- Presses the top edge of a rubber flap against a steel bar at one end of a mower's deck.
- The flap is 4 mm thick and 916 mm wide, and hangs between deck walls 924 mm apart.
- Five M6 bolts go through bar and flap, at 0, ±210 and ±420 mm from the middle, 10 mm below the flap's top edge.
- The rubber must stay gripped between the bolts. Allow 100 N of grass drag, spread over the width.
- Wet grass, grit and flying stones. The flap is a wear part, so this piece comes off and goes back on.
- Needed: 600 a year.

Bolt heads alone would hold the rubber at five points and let it tear there. A flat strip spreads the grip over the full 916 mm, with 4 mm free at each end.

It is 20 mm high, with the 6.6 mm holes on its middle line. 100 N over the width bends it most at the bolts, with about 480 N mm. The holes leave 13.4 mm of its height there. At 3 mm thick the section modulus is then 20 mm³, so the stress is 24 MPa and the strip stays flat.

S235 is enough for that. The outline and holes are cut by laser in one pass, with no folding and no tool to pay for. Zinc plating suits a piece that is bolted and unbolted, since paint would chip under the bolts.

CAD program (CadQuery, mm):

```python
"""Flap strip."""

import cadquery as cq

CLEAR = {3: 3.4, 4: 4.5, 5: 5.5, 6: 6.6, 8: 9, 10: 11, 12: 13.5}  # clearance holes, ISO 273 medium
FLAP_W = 916
FLAP_STRIP = (20, 3)
FLAP_BOLTS = (-420, -210, 0, 210, 420)


def flap_strip(height, t, hole_d, hole_y):
    """A strip across the deck that hangs down from y = 0."""
    return (
        cq.Workplane("XY")
        .pushPoints([(0, -height / 2)])
        .rect(FLAP_W, height)
        .pushPoints([(x, -hole_y) for x in FLAP_BOLTS])
        .circle(hole_d / 2)
        .extrude(t)
    )


def make_flap_strip():
    return flap_strip(*FLAP_STRIP, CLEAR[6], FLAP_STRIP[0] / 2)


result = make_flap_strip()
```
